- Job: bring the light of four small blue lamps up to the top skin of a small aircraft, as one curved line right of the nose.
- Datum: x = 0 on the centre line, y forward, z = 0 on the lamp board's top face.
- Slot in the skin, corners (x, y, radius): (21.2, 48, 1.1), (23.8, 48, 1.1), (23, 72.2, 22), (11.2, 81, 1.1), (9.7, 79, 1.1), (20.6, 70.8, 20). It is 0.19 mm wider all round at its lower end, and narrows upward to 0.16 mm at the skin in front and 0.12 mm at the rear.
- The slot's wall ends below in a flat face at z = 2.2, 1 mm wide.
- The skin lies about 8 mm above the board at the rear end and 4.5 mm at the front. Round the slot runs a border about 0.7 mm wide, sunk 0.3 mm into the skin.
- The lamps need 1 mm free above the board. The board is bare around (22.5, 51) and (13, 78). It is 0.8 mm FR4, held up to the skin by one screw a side, at (12.5, 67) on this side. Behind y = 62 it is a free tongue, which narrows from 13.5 mm there to 6 mm at y = 54 and stays 6 mm wide to its end.
- A finger may press on it with 20 N.
- 200,000 a year.

The piece must pass light, fill a curved slot and take a finger's push without touching the lamps. Translucent blue polycarbonate, injection moulded, does this in one piece, once glued to the skin, and spreads the lamps into a line.

The bar follows the slot with 0.12 mm clear a side and tapers upward, so it leaves the mould and enters the slot from below. Its top follows the skin and stands 0.15 mm above it, and 0.45 mm above the sunken border.

A flange 1 mm thick laps the slot's lower edge by 0.8 mm, so the guide cannot come out through the skin. Its underside is 1.2 mm above the board, clear of the lamps.

Two feet, 1.6 mm across, stand on the bare spots. The board therefore traps the guide against the skin. Even if one foot of 2 mm² takes the whole 20 N, it sees only 10 MPa.

The board alone is too weak for that push, though. With 20 N on the rear foot of a loose guide, its tongue (11 mm from y = 62 to the foot, with its taper about as stiff as an even 10 mm width, 0.8 mm thick, 22 GPa) bends by 20 × 11³ / (3 × 22,000 × 0.43) = 0.9 mm. The guide then sinks about 0.6 mm at y = 62, where the board hardly moves and only 0.2 mm is free over the lamps, so it strikes them. The flange is therefore glued all round to the flat face under the slot, so that the skin takes the push. The glue is a thin acrylic that suits polycarbonate and sets under blue light, which reaches it from below through the flange, before the board goes on. The lap is about 60 mm²; even if a quarter of it takes the whole 20 N, the glue sees only 1.3 MPa.

CAD program (CadQuery, mm):

```python
"""Right light guide. x and y are as in the brief; z is 45 mm more than there, so the lamp board's top face lies at z = 45."""

import math
import cadquery as cq

DRAFT = math.tan(math.radians(0.6))
DECK_Z = 31
CROWN_Z = 56
CREST_Z = 56.5
CROWN = [*((y, 0, 21.2, 0) for y in range(-60, 40, 10)), (40, 0.05, 21.2, 0.005), (50, 0.3, 21.2, 0.04), (60, 1, 20.6, 0.08), (70, 2.3, 18, 0.11),
         (80, 4.6, 12.6, 0.14), (90, 8, 5.5, 0.16)]
CROWN_R = 130
CHEEK_SLOPE = 0.3
LIGHT_ARC = [(21.2, 48, 1.1), (23.8, 48, 1.1), (23, 72.2, 22), (11.2, 81, 1.1), (9.7, 79, 1.1), (20.6, 70.8, 20)]
GUIDE_SEAT_Z, GUIDE_FLANGE = 47.2, 1.0
GUIDE_FEET = [(22.5, 51), (13, 78)]
LIGHT_BOARD_Z, THIN_BOARD = 44.2, 0.8


def outline(corners, inset=0.0, z=0.0):
    """The wire round counterclockwise corners (x, y, radius) at height z, drawn in by inset all round."""
    points = [cq.Vector(x, y, 0) for x, y, _ in corners]
    bends = []
    for k, (point, (_, _, radius)) in enumerate(zip(points, corners)):
        come = (point - points[k - 1]).normalized()
        go = (points[(k + 1) % len(points)] - point).normalized()
        turn = math.atan2(come.cross(go).z, come.dot(go))
        left = cq.Vector(0, 0, 1).cross(come + go).normalized()
        corner = point + left * (inset / math.cos(turn / 2))
        radius = radius - math.copysign(inset, inset * turn)
        reach, rise = radius * abs(math.tan(turn / 2)), radius * (1 / math.cos(turn / 2) - 1)
        bends.append((corner - come * reach, corner + left * math.copysign(rise, turn), corner + go * reach))
    last = bends[-1][2]
    path = cq.Workplane("XY", origin=(0, 0, z)).moveTo(last.x, last.y)
    for start, middle, end in bends:
        path = path.lineTo(start.x, start.y).threePointArc((middle.x, middle.y), (end.x, end.y))
    return path.wire().val()


def drafted(corners, *levels):
    """A plan carried through levels (z, inset)."""
    wires = [outline(corners, inset, z) for z, inset in levels]
    return cq.Workplane(obj=cq.Solid.makeLoft(wires, True))


def boss(d, root, tip):
    """A boss standing down from its root: the diameter holds at its tip, and it widens toward its root."""
    height = root - tip
    return cq.Workplane(obj=cq.Solid.makeCone(d / 2, d / 2 + DRAFT * height, height, cq.Vector(0, 0, tip)))


def crown(drop):
    """All that lies under the crown, lowered by drop."""
    wires = []
    for y, sink, crease, ridge in CROWN:
        def point(x):
            span = min(abs(x), crease)
            return x, CROWN_Z - drop - sink - span ** 2 / (2 * CROWN_R) - ridge * span - CHEEK_SLOPE * (abs(x) - span)
        section = (
            cq.Workplane("XZ", origin=(0, y, 0))
            .moveTo(*point(0))
            .threePointArc(point(crease / 2), point(crease))
            .lineTo(*point(36))
            .lineTo(36, DECK_Z)
            .lineTo(-36, DECK_Z)
            .lineTo(*point(-36))
            .lineTo(*point(-crease))
            .threePointArc(point(-crease / 2), point(0))
            .wire()
        )
        wires.append(section.val())
    return cq.Workplane(obj=cq.Solid.makeLoft(wires))


def make_right_light_guide():
    guide = drafted(LIGHT_ARC, (GUIDE_SEAT_Z - 0.5, -0.08), (CREST_Z, 0.04)).intersect(crown(-0.15))
    # flange, its top glued all round to the face under the slot
    guide = guide.union(drafted(LIGHT_ARC, (GUIDE_SEAT_Z - GUIDE_FLANGE, -1), (GUIDE_SEAT_Z, -0.95)))
    for x, y in GUIDE_FEET:
        guide = guide.union(boss(1.6, GUIDE_SEAT_Z - 0.5, LIGHT_BOARD_Z + THIN_BOARD).translate((x, y, 0)))
    return guide


result = make_right_light_guide()
```
